On our cart-mounted robot, a 32 mm smoke hose and a 20 mm conduit run from the arm down into the cabinet. They pass the deck side by side through one 70 mm hole. When the robot's base turns, up to 175° each way, they slide up and down by as much as 210 mm and lean over to any side. Design what lines that hole.

The deck is 22 mm thick and can be reached from below until it is bolted to the cart's frame. The frame's steel top plate then lies under it, with an edge 33 mm from the hole's axis; below the deck, hose and conduit lead away from that edge. A round cover stands next to the hole; its edge is 51.8 mm from the hole's axis. The deck gets wiped down and things get spilt on it, and liquid mustn't run into the electrics below. 200 a year.

Hose and conduit together measure 52 mm, so a 62 mm bore leaves 10 mm for them to slide past each other. The sleeve is 69.8 mm outside, which drops into the 70 mm hole and leaves a 3.9 mm wall.

Since the hoses lean to any side, the mouth flares with a 16 mm radius all round, and the lower end has 3 mm. There is then no edge to saw at them. The flange stands 20 mm above the deck, so a spill can't run in over it. It is 100 mm across, 1.8 mm short of the cover. If it lay dry on the deck, a spill could still creep in under it and down past the sleeve, which has 0.1 mm of air all round. Silicone sealant hardly sticks to acetal, so a nitrile O-ring, 90 mm inside and 2 mm thick, lies in a groove in the flange's underside, outside the screws. The groove is 1.5 mm deep, so the ring is squeezed by 0.5 mm when the flange is drawn down onto the deck. Its inner wall is 91 mm across: the ring is stretched over it, and stays in place while the guide is set down.

Acetal slides well against hose without grease. The shape is round throughout and 200 a year don't pay for a mould, so it is turned from bar. Three M4 threads in the flange's underside take screws from below, and the top stays smooth to wipe. The screws are 16 mm long: the deck's holes for them are counterbored 14 mm deep from below, which leaves 8 mm of deck under the heads and puts 8 mm of screw into the acetal. They go in before the deck is bolted to the frame, whose top plate then covers one of them.

CAD program (CadQuery, mm):

```python
"""Hose guide."""

import cadquery as cq

LEAD_IN = 0.5
DECK_THICK = 22
BORE, GUIDE_D = 62, 70
FLANGE, HIGH, FLARE = GUIDE_MOUTH = (100, 20, 16)
SCREW_CIRCLE, SCREW_COUNT, SCREW_FIRST = 84, 3, 30  # a circle of screws: its diameter, the angle of the first
SCREW_SIZE, SCREW_LENGTH, GUIDE_GRIP = 4, 16, 8
SEAL_BORE, SEAL_D, SEAL_DEEP = 91, 96.4, 1.5  # the groove for an O-ring 90x2, outside the screws
PITCH = 0.7
FOOT_ROUND, RIM_ROUND = 3, 2


def make_hose_guide():
    """A trumpet in which hose and conduit slide as the base turns. It stands proud of the deck, so that nothing spilt runs in over its mouth; under the flange, an O-ring keeps it out."""
    bore, neck, rim = BORE / 2, (GUIDE_D - 0.2) / 2, FLANGE / 2
    return (
        cq.Workplane("XZ")
        .moveTo(bore + FOOT_ROUND, -DECK_THICK)
        .lineTo(neck - LEAD_IN, -DECK_THICK)
        .lineTo(neck, -DECK_THICK + LEAD_IN)
        .lineTo(neck, 0)
        .lineTo(SEAL_BORE / 2, 0)
        .lineTo(SEAL_BORE / 2, SEAL_DEEP)
        .lineTo(SEAL_D / 2, SEAL_DEEP)
        .lineTo(SEAL_D / 2, 0)
        .lineTo(rim, 0)
        .lineTo(rim, HIGH - RIM_ROUND)
        .tangentArcPoint((rim - RIM_ROUND, HIGH), relative=False)
        .lineTo(bore + FLARE, HIGH)
        .tangentArcPoint((bore, HIGH - FLARE), relative=False)
        .lineTo(bore, -DECK_THICK + FOOT_ROUND)
        .tangentArcPoint((bore + FOOT_ROUND, -DECK_THICK), relative=False)
        .close()
        .revolve(360, (0, 0, 0), (0, 1, 0))
        .cut(hose_guide_holes())
    )


def hose_guide_holes():
    """A blind thread runs one and a half pitches past a screw that enters by depth."""
    thread = round(SCREW_LENGTH - GUIDE_GRIP + 1.6 * PITCH, 1)
    # The drill that starts these holes, and how deep it goes at full size.
    d = round((SCREW_SIZE - PITCH) * 20) / 20
    depth = thread + 1.7 * PITCH
    # blind holes end in the drill's point
    cutter = (
        cq.Workplane("XZ")
        .polyline([
            (0, -1),
            (SCREW_SIZE / 2, -1),
            (SCREW_SIZE / 2, thread),
            (d / 2, thread),
            (d / 2, depth),
            (0, depth + 0.3 * d),
        ])
        .close()
        .revolve(360, (0, 0, 0), (0, 1, 0))
        .val()
    )
    return (
        cq.Workplane("XY")
        .polarArray(SCREW_CIRCLE / 2, SCREW_FIRST, 360, SCREW_COUNT)
        .eachpoint(lambda loc: cutter.moved(loc))
    )


result = make_hose_guide()
```
